In a servo's gear train this compound gear takes the motor's speed down and passes it to the next wheel. Heights are from the gear deck, distances from this gear's own axis.

- Runs on a fixed pin of 1.5 mm. It rests on a boss 3.5 across that ends at 0.7; another gear on the same pin starts at 4.55.
- Driven by a pinion 9.0 away: 10 teeth, module 0.3, 20°, shift +0.4, height -0.3 to 2.1.
- Drives a wheel 9.45 away on the same side: 53 teeth, module 0.3, 20°, shift -0.4, height 2.05 to 4.05.
- A post stands 7.88 away, on that side.
- Output torque 16 mN m at stall, reversing; 2,560 rpm; damp air, greased.
- Teeth true to the bore within 0.04 mm.
- 60,000 a year.

The centre distances settle the counts: a wheel of 50 teeth and a pinion of 10, both module 0.3. The wheel is 15.36 mm across and clears the post by 0.2 mm.

Loads are small. The wheel sees about 2 N, so a face of 1 mm is enough, and that leaves 0.5 mm below the next wheel. The pinion pushes with 16 / 1.5 = 11 N on 2 mm of face, roughly 30 MPa at the root. Plain PA6 has about 45 MPa when damp, so it needs no glass filling.

Both sets of teeth are moulded in the same half of the mould, which keeps them true to each other. The bore is then reamed to 1.53 mm.

The underside has a recess 0.2 mm deep. It takes the boss, and the gate's stub stays sunk there, off the running face.

CAD program (CadQuery, mm):

```python
"""First gear. Its origin is on its axis at the wheel's underside, 0.55 mm above the gear deck; names that end in _Z count from the underside of the servo's case."""

import math
import cadquery as cq

LEAD_IN = 0.3
MESH_1, MESH_2 = (0.3, 10, 50, 0.4, 20, 0.2), (0.3, 10, 53, 0.4, 20, 0.15)
ROOT_ROUND = 0.4  # height of the round root, in modules
DECK_Z = 21.8
GEAR_GAP = 0.5
FACE_PLAY = 0.05
WHEEL_1_W = 1
WHEEL_2_W = 2
PIN_D = 1.5
BORE_CHAMFER = 0.15
RUN_PLAY = 0.03
WHEEL_1_RECESS = 0.2
WHEEL_1_RIM_R = 4
GEAR_1_Z = DECK_Z + GEAR_GAP + FACE_PLAY
GEAR_2_Z = GEAR_1_Z + WHEEL_1_W + GEAR_GAP
GEAR_3_Z = GEAR_2_Z + WHEEL_2_W + GEAR_GAP
PINION_1_W = GEAR_3_Z - FACE_PLAY - GEAR_1_Z - WHEEL_1_W


def polar(r, angle):
    return r * math.cos(math.radians(angle)), r * math.sin(math.radians(angle))


def tip_radius(module, teeth, shift):
    return module * (teeth / 2 + 1 + shift)


def gear_outline(module, teeth, shift, pressure_angle, backlash, phase):
    """Involute spur teeth, 2.25 modules deep, with round roots; one is centred at the angle phase."""
    alpha = math.radians(pressure_angle)
    base_r, tip_r = module * teeth / 2 * math.cos(alpha), tip_radius(module, teeth, shift)
    root_r = tip_r - 2.25 * module
    foot_r = root_r + ROOT_ROUND * module
    half_at_base = (math.pi / 2 + 2 * shift * math.tan(alpha) - backlash) / teeth + math.tan(alpha) - alpha
    first, last = (math.sqrt(max((r / base_r) ** 2 - 1, 0)) for r in (foot_r, tip_r))
    rolls = [first + (last - first) * math.sqrt(k / 4) for k in range(5)]
    flank = [(base_r * math.hypot(1, t), math.degrees(half_at_base - t + math.atan(t))) for t in rolls]
    if foot_r < base_r:
        flank = [(foot_r, flank[0][1]), *flank]
    step = 360 / teeth
    outline = cq.Workplane("XY").moveTo(*polar(foot_r, phase - flank[0][1]))
    for k in range(teeth):
        mid = phase + k * step
        rising = [polar(r, mid - half) for r, half in flank]
        falling = [polar(r, mid + half) for r, half in reversed(flank)]
        outline = (
            outline.spline(rising[1:], includeCurrent=True)
            .threePointArc(polar(tip_r, mid), falling[0])
            .spline(falling[1:], includeCurrent=True)
            .threePointArc(polar(root_r, mid + step / 2), polar(foot_r, mid + step - flank[0][1]))
        )
    return outline.close()


def pinion_outline(mesh, toward):
    """The pinion of a mesh, with a tooth toward its wheel."""
    module, teeth, _, shift, pressure_angle, _ = mesh
    return gear_outline(module, teeth, shift, pressure_angle, 0, toward)


def wheel_outline(mesh, toward):
    """The wheel of a mesh, with a gap toward its pinion."""
    module, _, teeth, shift, pressure_angle, backlash = mesh
    return gear_outline(module, teeth, -shift, pressure_angle, backlash, toward + 180 / teeth)


def pin_bore(bottom, top):
    """A gear's reamed bore, with a lead-in at the end that goes onto the pin."""
    r = (PIN_D + RUN_PLAY) / 2
    return (
        cq.Workplane("XZ")
        .polyline([(0, bottom), (r + LEAD_IN, bottom), (r, bottom + LEAD_IN), (r, top - BORE_CHAMFER), (r + BORE_CHAMFER, top), (0, top)])
        .close()
        .revolve(360, (0, 0), (0, 1))
    )


pinion = pinion_outline(MESH_2, -90).extrude(PINION_1_W).translate((0, 0, WHEEL_1_W))

result = (
    wheel_outline(MESH_1, -90)
    .extrude(WHEEL_1_W)
    .union(pinion)
    .cut(cq.Solid.makeCone(WHEEL_1_RIM_R, WHEEL_1_RIM_R - WHEEL_1_RECESS, WHEEL_1_RECESS))
    .cut(pin_bore(WHEEL_1_RECESS, WHEEL_1_W + PINION_1_W))
)
```
